In a three-axis camera gimbal, this part hangs from the pan motor and holds the roll motor. The datum is the pan motor's lower face, which is square to the vertical pan axis. The roll axis is level, crosses the pan axis 54 mm below that face, and the roll motor's mounting face stands 68 mm from the pan axis, looking towards it. Both motors are 28 mm across, with four M2 threads on a 15 mm circle round a 6.8 mm pilot. About 0.3 kg hangs from the roll motor, balanced on the pan axis, and landings reach 10 g. Flex would show in the picture. We make 2,000 a year for outdoor use.

Two flat motor faces at right angles call for an L, so I cut it from sheet and bend it once. A milled L would turn most of its block into chips. The sheet is 5052-H32, which bends well, 3 mm thick with a 3 mm inside radius, then anodised.

At 10 g, 0.3 kg pulls with 29 N. The leg stands 68 mm from the pan axis, so it is bent by 2.0 N m. The strap is 18 mm wide and has 27 mm³ of section, which gives 74 MPa, well under half of this sheet's yield.

Each end widens to a 26 mm disc that backs the motor. It has a 7 mm hole for the pilot, which centres the motor, and four 2.4 mm screw holes. The roll motor sits inside the L, with its screws driven from outside.

The model, in build123d:

```python
"""Yaw bracket, drawn upside down: the pan motor's lower face is z = 0, with the pan axis through the origin; z points down, and x toward the leg.
What is named for the cradle belongs to another bracket of the gimbal, and doesn't shape this one."""

import math
from functools import cache
from build123d import *

CLEAR_M2 = 2.4
CLEAR_M3 = 3.4
GIMBAL_MOTOR_D, GIMBAL_MOTOR_L, GIMBAL_PCD, GIMBAL_PILOT = 28, 15, 15, 7  # screw circle and the pilot's hole
BRACKET_T, BRACKET_R, BRACKET_W = 3, 3, 18
ROLL_DROP, ROLL_BACK, PITCH_SIDE = 51, 68, 48  # from the crossing of the axes to the inner faces of the brackets
CRADLE_DROP, CRADLE_NEAR, CRADLE_FAR = 24, PITCH_SIDE - GIMBAL_MOTOR_L - BRACKET_T, 21  # the cradle's, not used here
PAYLOAD_CENTRE = (0, 24)
TRIPOD_SLOT, COUNTERSINK_D = (11, 6.6), 6.8  # the cradle's, not used here
TRIM_AT = 16
TRIM_ANGLE = 32
TRIM_TRAVEL = 4
CAMERA_FRONT = 19


def mirrored(half):
    """A closed outline from its half on +y."""
    return [*half, *[(x, -y) for x, y in reversed(half)]]


def outline(points, radius=0):
    """A polygon facing +z, with rounded corners."""
    turn = sum(a[0] * b[1] - a[1] * b[0] for a, b in zip(points, [*points[1:], points[0]]))
    face = Face(Wire.make_polygon(points if turn > 0 else points[::-1]))
    return face.fillet_2d(radius, face.vertices()) if radius else face


def point(at, x=0, y=0, z=0):
    return [round(v, 4) for v in (at * Pos(x, y, z)).position]


def way(at, x, y, z):
    return [round(v, 6) for v in ((at * Pos(x, y, z)).position - at.position).normalized()]


GIMBAL_HOLES = [(u * GIMBAL_PCD / math.sqrt(8), v * GIMBAL_PCD / math.sqrt(8)) for u in (-1, 1) for v in (-1, 1)]


def motor_seat(length):
    """One flat of a bracket: a motor's seat at the origin, and its strap along +x to the bend."""
    with BuildSketch() as flat:
        Rectangle(length - BRACKET_R, BRACKET_W, align=(Align.MIN, Align.CENTER))
        Circle(GIMBAL_MOTOR_D / 2 - 1)
        Circle(GIMBAL_PILOT / 2, mode=Mode.SUBTRACT)
        with Locations(*GIMBAL_HOLES):
            Circle(CLEAR_M2 / 2, mode=Mode.SUBTRACT)
    return flat.sketch


def cradle_floor():
    """The cradle's floor, not used here."""
    with BuildSketch() as flat:
        add(outline(mirrored([(BRACKET_R - CRADLE_FAR, BRACKET_W / 2), (CRADLE_NEAR - BRACKET_R, BRACKET_W / 2)])))
        add(outline([(-8, -12), (8, -12), (6, PAYLOAD_CENTRE[1] + 6), (-6, PAYLOAD_CENTRE[1] + 6)], 2.5))
        SlotOverall(*TRIPOD_SLOT, rotation=90, mode=Mode.SUBTRACT)
    return flat.sketch


def cradle_cheek():
    """The cradle's far leg, not used here."""
    with BuildSketch() as flat:
        Rectangle(CRADLE_DROP - BRACKET_R, BRACKET_W, align=(Align.MIN, Align.CENTER))
        add(outline([(9, -CAMERA_FRONT), (14, -14), (14, 16), (-21, 16), (-21, 5), (-10, -CAMERA_FRONT)], 3))
        with Locations(Rot(0, 0, 180 - TRIM_ANGLE) * Pos(TRIM_AT, 0)):
            SlotCenterToCenter(TRIM_TRAVEL, CLEAR_M3, mode=Mode.SUBTRACT)
        with Locations(*GIMBAL_HOLES):
            Circle(2.2, mode=Mode.SUBTRACT)
    return flat.sketch


def bracket_flats(axis):
    """A bracket's floor and its legs, each with its heading, the reach to its inner face, the rise from the floor to its middle, and its flat."""
    if axis == "pitch":
        return cradle_floor(), [(0, CRADLE_NEAR, CRADLE_DROP, motor_seat(CRADLE_DROP)), (180, CRADLE_FAR, CRADLE_DROP, cradle_cheek())]
    reach, rise = (ROLL_BACK, ROLL_DROP) if axis == "yaw" else (PITCH_SIDE, ROLL_BACK - GIMBAL_MOTOR_L - BRACKET_T)
    return motor_seat(reach), [(0, reach, rise, motor_seat(rise))]


def bracket(floor, legs, countersunk=()):
    """The floor lies on z = 0."""
    with BuildPart() as arm:
        extrude(floor, BRACKET_T)
        for heading, reach, rise, flat in legs:
            bend = Rot(0, 0, heading) * Pos(reach - BRACKET_R, 0, 0)
            with BuildSketch(bend * Location(Plane.YZ)):
                Rectangle(BRACKET_W, BRACKET_T, align=(Align.CENTER, Align.MIN))
            revolve(axis=Axis(point(bend, z=BRACKET_T + BRACKET_R), way(bend, 0, -1, 0)), revolution_arc=90)
            extrude(bend * Location(Plane((BRACKET_R, 0, BRACKET_T + rise), x_dir=(0, 0, -1), z_dir=(1, 0, 0))) * flat, BRACKET_T)
        for x, y in countersunk:
            with Locations((x, y, BRACKET_T)):
                CounterSinkHole(CLEAR_M3 / 2, COUNTERSINK_D / 2, BRACKET_T, 90)
    return arm.part


@cache
def make_yaw_bracket():
    return bracket(*bracket_flats("yaw"))


result = make_yaw_bracket()
```
